The integrator who commissions our street washer wants one threaded fixing point on the front hitch for light fittings of his own. It stands on the flat top of a steel cross tube, 38.1 mm square.

Taking the tube's top face and the vehicle's middle as datum, the thread's axis runs fore and aft, 20 up and 20 to the left, and is reached from the front. It takes an M10 × 16 bolt with a 2 mm washer, which closes the hole until it is used. Allow for 5 kg hung there, or 200 N in any direction with road shocks. The mast above leaves 119 mm of height. Rain and spray are constant, and we need 30 a year.

A threaded eye on a tube needs depth for the thread and a foot to weld. Laser-cut S355 plate, 12.7 thick, gives both in one flat piece with no bending.

The thickness is more than one diameter of M10 thread, so the steel can be tapped directly and no nut has to be held behind. With a 2 mm washer the 16 mm bolt goes 14 mm in and fills the thread.

The eye has a radius of 13, which leaves 8 mm round the thread and gives the 20 mm washer a full seat. Its sides run straight down to a foot 26 wide and 12.7 deep, inside the tube's 38.1 width, so it can be welded all round.

A 200 N pull forward, 20 mm above the weld, bends the foot with 4 N m. On 26 × 12.7² / 6 = 699 mm³ that is 6 MPa.

The model, in build123d:

```python
"""Beam lug.

The origin is on the thread's axis, at the back face, which stands over the middle of the tube's width.
x points to the vehicle's left, y up and z forward; the tube's top face is at y = -20 and the vehicle's middle at x = -20.
"""

import math
from build123d import *

UP = (0, 0, 1)
T13 = 12.7


def eye_plate(thickness, radius, reach, hole, root=None, holes=()):
    """A lug: round about the origin, with a straight root of that half width at y = reach."""
    root = root or radius
    turn = math.atan2(reach, root) - math.copysign(math.acos(radius / math.hypot(root, reach)), reach)
    x, y = radius * math.cos(turn), radius * math.sin(turn)
    with BuildPart() as lug:
        with BuildSketch():
            with BuildLine():
                Polyline((x, y), (root, reach), (-root, reach), (-x, y))
                ThreePointArc((-x, y), (0, -math.copysign(radius, reach)), (x, y))
            make_face()
            for hx, hy, d in [(0, 0, hole), *holes]:
                with Locations((hx, hy)):
                    Circle(d / 2, mode=Mode.SUBTRACT)
        extrude(amount=thickness, dir=UP)
    return lug.part


BEAM_LUG = (20, 13, 20)

_, radius, height = BEAM_LUG

result = eye_plate(T13, radius, -height, 10)
```
